Upright of a pendulum letter scale: it holds the pendulum's pivot above a cast base. Heights are below the main pivot pin.

- Main pin: 1.2 mm m6 dowel, gripped at 0.
- Link pin: 1.5 mm tail, at 45.5 mm.
- Stop pin: 2.5 mm m6 dowel, gripped at 57.5 mm from the main pin, 1.3 degrees right of plumb.
- Index: two 1.6 mm rivets at 67.5 and 72.5 mm, through a foot 5 mm wide.
- Base: top at 92 mm, with a keyway 2.8 mm wide, 11.8 mm long and 1.5 mm deep; below it a 5 mm round socket, widened to 6 mm down to 95 mm to clear the tenon's root radii, and open at 109 mm into a round recess 10 mm wide and 1.5 mm deep.
- At the main pin the column stands in a 12 mm gap, between two 4.55 mm spacers with 0.4 mm of play in all.
- Worst load: 50 N down at the main pin, with 22 N sideways there and 22 N back at the stop pin.
- 20,000 a year, indoors.

The spacers leave 12 - 9.1 - 0.4 = 2.5 mm, so the column is a flat bar of 2.5 mm S355 steel, blanked and lacquered. One jig makes all five holes, because their distances decide how the scale moves. The dowel holes are 0.01 and 0.02 mm under size, to grip.

The bar widens from 6.5 mm at the rounded head to 9 mm at the foot. Below the stop pin it bends with 22 x 57.5 = 1,270 N·mm, which is about 70 MPa beside the stop pin's hole.

The foot sits in the keyway, which squares it. A 4.2 mm wide tenon goes on through the round socket, and its end is riveted over to 7 x 3.5 mm and 1 mm high, so it stays inside the recess. Even if the tenon took all the bending alone, it would see about 175 MPa, half the steel's yield.

The model, in FreeCAD:

```python
"""Column."""

from math import cos, radians, sin

import FreeCAD as App
import Part
from FreeCAD import Vector


def swung(r, angle):
    """The point r from the main pivot, at an angle to the right of straight down."""
    return Vector(r * sin(radians(angle)), -r * cos(radians(angle)), 0)


CORNER = 0.5
PIVOT_Z = 133
DROP = 45.5  # upper pivots to lower pivots
PIVOT = Vector(0, 0, 0)
LINK_PIVOT = PIVOT - Vector(0, DROP, 0)
PIN = 1.2
PRESS = 0.02  # interference of the stop pin; half of it holds the slender pivot pins
TIGHT = PIN - PRESS / 2
TAIL_HOLE = 1.55
SEAT_Z = 22.5
MID_BOSS = (19, 16, 41, 2.5)
KEY_DEEP = 1.5
SPOT_DEEP = 1.5
COLUMN_T, COLUMN_FOOT_W, COLUMN_HEAD_W = 2.5, 9, 6.5
SHOULDER_Z, TENON_Z = MID_BOSS[2] - KEY_DEEP, SEAT_Z + SPOT_DEEP
TENON_W, PEEN_W, PEEN_T, PEEN_H = 4.2, 7, 3.5, 1  # tenon and its riveted end
STOP_R, STOP_LEAD = 57.5, 1.3  # from the pivot; degrees right of plumb
STOP_D = 2.5
INDEX_RIVET_R = 67.5
INDEX_PITCH = 5
RIVET_HOLE = 1.7
STOP_AT, INDEX_RIVETS = swung(STOP_R, STOP_LEAD), [swung(INDEX_RIVET_R + k * INDEX_PITCH, 0) for k in (0, 1)]
COLUMN_HOLES = [(PIVOT, TIGHT), (STOP_AT, STOP_D - PRESS), (LINK_PIVOT, TAIL_HOLE), *[(point, RIVET_HOLE) for point in INDEX_RIVETS]]

shoulder, end = SHOULDER_Z - PIVOT_Z, TENON_Z - PIVOT_Z


def column_outline():
    """Origin at the main pivot."""
    head_left, head_right = Vector(-COLUMN_HEAD_W / 2, 0, 0), Vector(COLUMN_HEAD_W / 2, 0, 0)
    sides = Part.makePolygon([
        head_left,
        Vector(-COLUMN_FOOT_W / 2, shoulder, 0),
        Vector(-TENON_W / 2, shoulder, 0),
        Vector(-TENON_W / 2, end, 0),
        Vector(TENON_W / 2, end, 0),
        Vector(TENON_W / 2, shoulder, 0),
        Vector(COLUMN_FOOT_W / 2, shoulder, 0),
        head_right,
    ])
    head = Part.Arc(head_right, Vector(0, COLUMN_HEAD_W / 2, 0), head_left).toShape()
    return Part.Wire(sides.Edges + [head])


column = Part.Face(column_outline()).extrude(Vector(0, 0, COLUMN_T))
corners = [
    edge for edge in column.Edges
    if abs(edge.CenterOfMass.y - shoulder) < 1e-4 and abs(edge.CenterOfMass.z - COLUMN_T / 2) < 1e-4
]
column = column.makeFillet(CORNER, corners)  # both corners of each shoulder
for point, d in COLUMN_HOLES:
    column = column.cut(Part.makeCylinder(d / 2, COLUMN_T, point))
peen = Part.makeBox(PEEN_W, PEEN_H, PEEN_T, Vector(-PEEN_W / 2, end - PEEN_H, (COLUMN_T - PEEN_T) / 2))
column = column.fuse(peen).removeSplitter()

result = column
Part.show(result)
```
